- Hold a 14 inch touch monitor, 1.5 kg, and the plastic housing taped to its front, about 0.5 kg, ahead of two upright posts in a robot's column.
- Datum: centre of the monitor's flat back, which leans back 12 degrees. It has M4 threads on a 100 × 100 mm square, and its leads leave near the centre.
- Posts: outer faces 200 mm apart, each with two M5 threads in that face. Measured square to and along the monitor's back, these lie 115.1 mm behind and 32.5 mm below the datum, and 96.4 mm behind and 55.5 mm above it.
- Load: a visitor shoves the screen with 140 N from any side.
- Room: 180 mm to each side of the centre.
- Dry, inside the skin. 120 a year.

The posts' outer faces and the monitor's back form three sides of a box, so one U of sheet joins them: a web on the monitor and two arms that slip over the posts, 200 mm apart inside.

A shove from the side is the worst case, because it bends the arms across their thin way. Each takes 70 N over about 110 mm, so 70 × 110 / 2 = 3,850 N mm. With 1.9 mm sheet 150 mm high, the section modulus is 90 mm³ and the stress 43 MPa, far below what 5052-H32 bears.

The 12 degree lean is put into the arms' hole positions, so both bends stay square and the blank is simple to fold. The arms are 132 mm long, which leaves 17 mm behind the farther hole. A 40 mm hole in the web passes the leads.

The model, in build123d:

```python
"""Screen bracket. Its origin is the centre of the monitor's back, drawn plumb here: z runs up along that back, and y to the rear."""

import math
from build123d import *

THIN = 1.9
WALL = 3  # plastic skins
BOND = 0.1  # glue line
CLEAR = {1.6: 1.8, 3: 3.4, 4: 4.5, 5: 5.5, 6: 6.6}  # clearance holes
HARNESS_D = 30
FIN_Y = -197
SCREEN_Z = 1069
SCREEN_BACK, SCREEN_DEEP, SCREEN_TILT = FIN_Y - 1, 83, 12
DISPLAY_RISE = 3
DISPLAY_BODY, VESA = (340, 200, 22), 100  # VESA 100, M4
SCREEN_ARM, SCREEN_BRACKET_H, SCREEN_BOLTS_Z = 132, 150, (1011, 1101)
PROFILE, PROFILE_X, PROFILE_Y = 20, 90, 150  # 20 x 40 profile with slot 6
RAIL_X = PROFILE_X + PROFILE / 2 + THIN
RIGHT = (1, 0, 0)


def polar(r, degrees):
    return r * math.cos(math.radians(degrees)), r * math.sin(math.radians(degrees))


def inset(points, by):
    """A polyline moved square to itself, to its left."""
    p = [Vector(x, y) for x, y, *_ in points]
    lefts = [Vector(a.Y - b.Y, b.X - a.X).normalized() for a, b in zip(p, p[1:])]
    moved = [q + (m + n) * (by / (1 + m.dot(n))) for q, m, n in zip(p, [lefts[0], *lefts], [*lefts, lefts[-1]])]
    return [(q.X, q.Y) for q in moved]


def sheet_section(points, thickness, radius):
    """Section of bent sheet, which lies to the left of the points."""
    inner, p = inset(points, thickness), [Vector(point) for point in points]
    lefts = [(b - a).cross(c - b).Z > 0 for a, b, c in zip(p, p[1:], p[2:])]
    with BuildSketch() as section:
        with BuildLine():
            FilletPolyline(*points, radius=[radius + thickness * left for left in lefts])
            FilletPolyline(*inner, radius=[radius + thickness * (not left) for left in lefts])
            Line(points[0], inner[0])
            Line(points[-1], inner[-1])
        make_face()
    return section.sketch


SCREEN_FACE = Plane((0, 0, SCREEN_DEEP), x_dir=RIGHT, z_dir=(0, *polar(1, 90 - SCREEN_TILT)))  # in the housing
DISPLAY_FACE = Plane(SCREEN_FACE.from_local_coords((0, DISPLAY_RISE)), x_dir=RIGHT, z_dir=SCREEN_FACE.z_dir)
HOUSING_PLACE = Pos(0, SCREEN_BACK, SCREEN_Z) * Plane.XZ.location
DISPLAY_PLACE = HOUSING_PLACE * DISPLAY_FACE.location
DISPLAY_BACK = WALL + BOND + DISPLAY_BODY[2]
BRACKET_PLACE = DISPLAY_PLACE * Pos(0, 0, -DISPLAY_BACK) * Rot(-90, 0, 0)
BRACKET_SECTION = [(-RAIL_X, SCREEN_ARM), (-RAIL_X, 0), (RAIL_X, 0), (RAIL_X, SCREEN_ARM)]

with BuildPart() as bracket:
    extrude(sheet_section(BRACKET_SECTION, THIN, THIN), SCREEN_BRACKET_H / 2, both=True)
    with Locations(Plane.XZ):
        Hole(HARNESS_D / 2 + 5)
        with GridLocations(VESA, VESA, 2, 2):
            Hole(CLEAR[4] / 2)
    with Locations(*[BRACKET_PLACE.inverse() * Plane((0, -PROFILE_Y, z), z_dir=RIGHT).location for z in SCREEN_BOLTS_Z]):
        Hole(CLEAR[5] / 2, 2 * RAIL_X)

result = bracket.part
```
